- Ties a robot's welded floor track to a concrete floor and lets it be levelled.
- Datum: floor, middle of the track's width; y across.
- Two steel beams, 80 mm wide, run along the track with their outer faces at y ±370. They are welded on top of the foot, 25 mm above the floor, and a tie of 80 mm square section joins them there.
- A tray for hoses begins at y 430 on one side; three of the four feet are welded to its edge.
- Floor anchors M20; the frame is levelled first, then grouted and anchored.
- Load: the arm can tip the track with 6.1 kN m at its peak; take it on one foot.
- Dust and traffic.
- Four per track, 96 a year.

Anchors must stand outside the beams to be drilled and tightened, yet the tray leaves only 60 mm there. The foot therefore runs to y ±430, and its anchor holes are at ±398. They are 24 mm, to forgive a wandering drill in concrete.

Tipped with 6.1 kN m, one anchor pulls 6.1 / 0.796 = 7.7 kN, 28 mm outside the beam. In a plate 160 wide and 25 thick that is 13 MPa, so S235 is ample. The thickness also gives a full thread to the two M16 levelling screws, 50 mm beside the anchors.

A flat plate with four holes needs only plasma cutting, drilling and tapping. It is painted after welding.

The part in CadQuery (millimetres):

```python
"""Track foot."""

import cadquery as cq

TRACK_FOOT = (160, 860, 25)

ANCHOR_Y = TRACK_FOOT[1] / 2 - 32
JACK_SCREWS = [(50, j * ANCHOR_Y) for j in (-1, 1)]  # they level the frame before it is grouted and anchored


def make_track_foot():
    return (
        cq.Workplane("XY")
        .box(*TRACK_FOOT, centered=(True, True, False))
        .faces(">Z")
        .workplane(origin=(0, 0, TRACK_FOOT[2]))
        .pushPoints([(0, j * ANCHOR_Y) for j in (-1, 1)])
        .hole(24)  # floor anchors M20
        .pushPoints(JACK_SCREWS)
        .hole(16)
    )


result = make_track_foot()
```
